- Closes the open-topped drive housing of a small toy robot against hair and dust. 200,000 a year.
- Datum: centreline x 0, wheel axis y 0 (front negative), housing top z 0. Left and right alike unless noted.
- Housing: x ±15.4, y −11.7 to +6.9. Pilot holes, 1.6 mm, at x ±6.4, y −4.2.
- Half axles at z −11.95 lie in open slots: 1.5 mm diameter at x 7.4 to 8.9, 2.2 mm at 13.9 to 15.4. Each pushes up with 20 N at the outer place, where the slot above is 4 mm wide.
- Motors, 8 mm diameter: x ±11.2, z −5, y −7.9 to −19.9. They must not lift. A foam pad, 5 × 3.6 × 1.5 mm, lies between each can and the cover at y −13.9, squeezed by 0.5 mm, against turning and rattling.
- Posts, 2.7 × 1.2 mm, at x ±11.7, y −20.65, rise to z +2 and take 18 N forward. Tie their tops.
- Worm spigots, 2.8 mm, on the motor axes at y +2.8 to +5.4. Mesh depth 0.55 mm.
- Circuit board, top at z −10.45: hold down at x +17.5, y −13.6.
- Contact tabs, 3.6 mm wide, reach z +0.95 at x 0, y ±0.85.

Everything here has to be held from above, so one ABS moulding can do it all with two screws. The plate is 2 mm thick.

Legs 3.8 mm wide reach down to the axles' centreline and form the upper half of each bearing, with 0.15 mm of play on diameter. They carry the 20 N. Two 1.2 mm caps over each motor are bored 0.05 mm clear of the can. Two arms run forward over the motors, and slots of 2.9 × 1.3 mm in them tie the posts.

A steady stands 0.15 mm above each worm's spigot. That is well under the 0.55 mm mesh, so a forced worm cannot climb out. A foot on the left stops 0.05 mm above the board, and a 4.8 × 3 mm window clears the tabs.

The stiffening ribs, 1.4 mm wide and 2 mm high, stand on top, where nothing is in their way: one across the back and one along each arm. The mould parts at the plate's top face, so its cavity holds only these ribs.

The part in build123d (millimetres):

```python
"""Gearbox cover. Its legs close the axles' slots and so carry the robot; two arms cap the motors and tie the tops of their end stops.

The origin lies 2.8 mm in front of the wheel axis and 21.95 mm under the housing's top.
"""

from build123d import *

DRAFT = 0.6
FIT, PLAY = 0.1, 0.15  # round an insert, and at a face that only locates
SIDES = (1, -1)
CLEAR_D = 2.4
AXLE_Y = 2.8
WHEEL_R = 10
AXLE_D = 1.5
AXLE_X = 7.4
COLLAR_D = 2.2
MODULE = 0.3
TEETH = 32
MESH_ROOM = 0.05  # on the centre distance, for the nylon wheel's swell
GEAR_X = 11.2
WORM_D = 4.2
WORM_L = 5.6
SPIGOT_D, SPIGOT_L = 2.8, 2.6  # the worm's far end runs free, and meets the cover or the back wall only when a wheel is forced
MOTOR_D = 8
MOTOR_L = 12
MOTOR_Y = -5.1
MOTOR_END = MOTOR_Y - MOTOR_L
POST_X = 11.7
POST_W = 3
POST_T = 1.5
CAP_YS, CAP_RISE, CAP_PLAY = (MOTOR_Y - 1, MOTOR_END + 1), 2.5, 0.05  # two caps over each motor: their places in y, their lower edge above its axis, and their gap
PAD = (5, 3.6, 1.5)
PAD_Y = MOTOR_Y - MOTOR_L / 2
PAD_SQUEEZE = 0.5
GEAR_R = MODULE * TEETH / 2
MOTOR_Z = WHEEL_R + GEAR_R + WORM_D / 2 + MESH_ROOM
PLATE_T = 1.2
COVER_T = 2
DECK_Z = MOTOR_Z + MOTOR_D / 2 + PAD[2] - PAD_SQUEEZE
CELL_Y = 2.8
PARTITION_T = 1.4
BAY_W = 12
BOX_X = 15.4
BOX_FRONT = -8.9
PIT_R = 5.45
PIT_X = 13.9
LEG_W = 3.8
COVER_SCREW, COVER_RIB, COVER_CORNER = (6.4, -1.4), (5.4, 1.4, 2), 3  # the rib's y, width and height
BOARD_FOOT = (17.5, -10.8)  # a foot of the cover holds the board down
TAB_W = 3.8
BOARD_Z = 10.5
BOARD_T = 1
ON_FLOOR = (Align.CENTER, Align.CENTER, Align.MIN)


def both(x, y):
    """A place on the left, and its mirror image on the right."""
    return [(side * x, y) for side in SIDES]


BOX_BACK = AXLE_Y + PIT_R + PLATE_T + 0.2
BAY_SIDE = BAY_W / 2 + PLATE_T


def axle_room():
    """The left half axle's two bearings, which housing and cover share."""
    with BuildPart() as room:
        for diameter, start in ((AXLE_D, AXLE_X - 0.1), (COLLAR_D, GEAR_X)):
            with Locations(Plane((start, AXLE_Y, WHEEL_R), (0, 1, 0), (1, 0, 0))):
                Cylinder((diameter + PLAY) / 2, BOX_X + 1 - start, align=ON_FLOOR)
    return room.part


top, deck, front = Plane.XY.offset(DECK_Z + COVER_T), Plane.XY.offset(DECK_Z), MOTOR_END - POST_T - 1
with BuildPart() as left:
    with BuildSketch(Plane.XY.offset(MOTOR_Z + CAP_RISE)), Locations([(GEAR_X, y) for y in CAP_YS]):
        Rectangle(MOTOR_D - 0.3, PLATE_T)
    extrude(amount=DECK_Z - MOTOR_Z - CAP_RISE, taper=-DRAFT)
    with Locations((GEAR_X, PAD_Y, MOTOR_Z)):
        Cylinder(MOTOR_D / 2 + CAP_PLAY, MOTOR_L, rotation=(90, 0, 0), mode=Mode.SUBTRACT)
    with BuildSketch(deck), Locations((GEAR_X, AXLE_Y + (WORM_L + SPIGOT_L) / 2)):  # steady over the worm's spigot
        Rectangle(SPIGOT_D, PLATE_T)
    extrude(amount=MOTOR_Z + SPIGOT_D / 2 + PLAY - DECK_Z, taper=DRAFT)
    with BuildSketch(Plane.XY.offset(WHEEL_R)):
        with Locations((BAY_SIDE + 0.75, AXLE_Y)):
            Rectangle(1, LEG_W)
        with Locations((PIT_X + 0.6, AXLE_Y)):
            Rectangle(1.2, LEG_W)
    extrude(amount=DECK_Z - WHEEL_R, taper=-DRAFT)
    add(axle_room(), mode=Mode.SUBTRACT)
    with BuildSketch(top), Locations((GEAR_X, (COVER_RIB[0] + CAP_YS[1]) / 2)):
        SlotCenterToCenter(COVER_RIB[0] - CAP_YS[1] - 0.6, COVER_RIB[1], rotation=90)
    extrude(amount=COVER_RIB[2], taper=DRAFT)
with BuildPart() as cover:
    with BuildSketch(top) as plate:
        half = [(BOX_X + 0.1, BOX_BACK), (BOX_X + 0.1, front), (BAY_SIDE, front), (BAY_SIDE, BOX_FRONT)]
        Polygon([(-x, y) for x, y in half] + half[::-1], align=None)
        fillet([corner for corner in plate.vertices().group_by(Axis.Y)[0] if abs(corner.X) > GEAR_X], COVER_CORNER)
        with Locations((BOARD_FOOT[0] + 0.8, BOARD_FOOT[1])):
            RectangleRounded(5, LEG_W, 0.5, align=(Align.MAX, Align.CENTER))
        with Locations((0, CELL_Y)):  # window for the plus tabs
            RectangleRounded(TAB_W + 1, PARTITION_T + 1.6, 0.5, mode=Mode.SUBTRACT)
        with Locations(both(POST_X, MOTOR_END - POST_T / 2)):
            Rectangle(POST_W - FIT, POST_T - 2 * FIT, mode=Mode.SUBTRACT)
        with Locations(both(*COVER_SCREW)):
            Circle(CLEAR_D / 2, mode=Mode.SUBTRACT)
    extrude(amount=-COVER_T)
    with BuildSketch(top), Locations((0, COVER_RIB[0])):
        SlotOverall(2 * BOX_X - 0.4, COVER_RIB[1])
    extrude(amount=COVER_RIB[2], taper=DRAFT)
    with BuildSketch(deck), Locations(BOARD_FOOT):
        Rectangle(PLATE_T + 0.2, LEG_W - 1)
    extrude(amount=BOARD_Z + BOARD_T + CAP_PLAY - DECK_Z, taper=DRAFT)
    add(left.part)
    mirror(left.part, about=Plane.YZ)

result = cover.part
```
